- 400,000 a year, four to each M12 connector.
- Job: the male contact, plugged by a cable socket at the front and soldered to a wire at the back.
- Datum: z = 0 is the floor of the connector's cup, z positive toward the socket.
- Front: 1 mm diameter, reaching z = 7, with an end that finds its way into the socket.
- Holder: plastic, moulded round the pin from z = −7.8 to 0. The pin must not move in it under 10 N, push or pull.
- Back: a 26 AWG stranded wire is soldered on along the axis. Epoxy then covers everything down to z = −10.5.
- Neighbouring pins: 3.5 mm away, centre to centre.
- 1 A; many matings; damp and oil outside the seal.

At 400,000 a year the pin is worth cold heading: the shank is extruded, the solder cup sunk and the waist rolled, with almost no scrap. Brass C260 forms well and conducts. At the 0.85 mm waist 1 A makes only 1.8 A/mm².

The front is 1 mm and tapers to 0.5 mm over the last 0.4 mm, to enter the socket.

Two features hold the pin in the plastic. The tail is 1.5 mm thick and starts 0.3 mm inside the holder, so a pull bears on about 1 mm². The waist, 0.4 mm long, takes a push: 10 N on 0.22 mm² is 46 MPa.

The tail is 2.3 mm long and ends at z = −9.8, so the epoxy covers it by 0.7 mm. Its cup, 0.9 mm wide and 1.7 mm deep, holds wire and solder in line with the pin. That leaves 2 mm between neighbouring tails.

Gold over nickel keeps the contact resistance low through many matings.

CAD program (CadQuery, mm):

```python
"""Connector pin. Here z = 0 is the shoulder of the connector's shell, 0.2 mm in front of the cup's floor, so heights are 0.2 mm less than in the brief."""

import cadquery as cq

SHELL_L = 9.3
CUP_DEPTH = 9.5
PIN_D = 1
PIN_L = 7
PIN_WAIST_D = 0.85
PIN_WAIST = (-4.4, -4)
TAIL_D, TAIL_L, TAIL_BORE, TAIL_DEPTH, TAIL_AT = 1.5, 2.3, 0.9, 1.7, -10  # solder cups
FACE_AT = SHELL_L - CUP_DEPTH  # names that end in _AT count from the shell's shoulder


def steps(start, *lands):
    """Half section of a round piece: from the height start, each land is a diameter and the height where it ends."""
    points = [(0, start)]
    for d, end in lands:
        points += [(d / 2, points[-1][1]), (d / 2, end)]
    return points + [(0, points[-1][1])]


def pin_profile(*waist):
    tip = FACE_AT + PIN_L
    return steps(TAIL_AT + TAIL_DEPTH, (TAIL_BORE, TAIL_AT), (TAIL_D, TAIL_AT + TAIL_L), *waist, (PIN_D, tip - 0.4))[:-1] + [(0.25, tip), (0, tip)]


# its waist anchors it in the insert
pin = (
    cq.Workplane("XZ")
    .polyline(pin_profile((PIN_D, PIN_WAIST[0]), (PIN_WAIST_D, PIN_WAIST[1])))
    .close()
    .revolve(360, (0, 0, 0), (0, 1, 0))
)

result = pin
```
